Twenty a year are needed of a seal between an underwater servo box and its flat lid, both of milled plastic, in fresh water at 0.14 bar; the lid comes off whenever a servo is changed. The joint face is 82 mm wide and 39 mm high. Measured from the middle of its top edge, ten M2 screws cross it, at 22 mm left, centre and 22 mm right, both 2.8 and 36.2 mm down, and at 37.5 mm to either side, 10 and 29 mm down; the box's opening is 60 x 23.6 mm with 4 mm corners, centred 18 mm down.

M2 screws in plastic can't pull hard, so the seal must be soft and wide rather than stiff. I take silicone sheet, which also recovers after the lid has been off. The shape is flat throughout, so it is simply cut from the sheet.

The sheet is 2 mm thick. Drawn down by 0.3 mm it is squeezed 15%, enough to follow two milled faces at 0.14 bar.

The outline and the opening repeat those of the box, so the gasket covers the whole joint face and nothing hangs into the servo's room. The screw holes are 2.2 mm. The narrowest strip between the opening and a hole is at the top row: 6.2 - 3.9 = 2.3 mm. That strip decides the seal, because water can come in along the screws.

The part in build123d (millimetres):

```python
"""Lid gasket."""

from build123d import *

CLEAR = {2: 2.2, 2.5: 2.7, 3: 3.4, 4: 4.5}
SHAFT = (65, -18)
BOX_W = 66
BOX_RIM = 8
LID_W = BOX_W + 2 * BOX_RIM
LID_H = 39
GASKET_T = 2
LID_SUNK = [(x, z) for x in (-22, 0, 22) for z in (-2.8, -36.2)] + [(-37.5, -29), (37.5, -29)]
LID_CAPPED = [(-37.5, -10), (37.5, -10)]
ROOM_W = 60
ROOM_H = 23.6
ROOM_CORNER = 4


def lid_outline():
    """The outline and screw holes that the gasket shares with the lid. y = 0 is the top edge, and y runs down from it."""
    with BuildSketch() as outline:
        with Locations((0, LID_H / 2)):
            RectangleRounded(LID_W, LID_H, 1)
        with Locations([(x, -z) for x, z in LID_SUNK + LID_CAPPED]):
            Circle(CLEAR[2] / 2, mode=Mode.SUBTRACT)
    return outline.sketch


with BuildPart() as gasket:
    extrude(lid_outline(), GASKET_T)
    with BuildSketch():
        with Locations((0, -SHAFT[1])):
            RectangleRounded(ROOM_W, ROOM_H, ROOM_CORNER)
    extrude(amount=GASKET_T, mode=Mode.SUBTRACT)

result = gasket.part
```
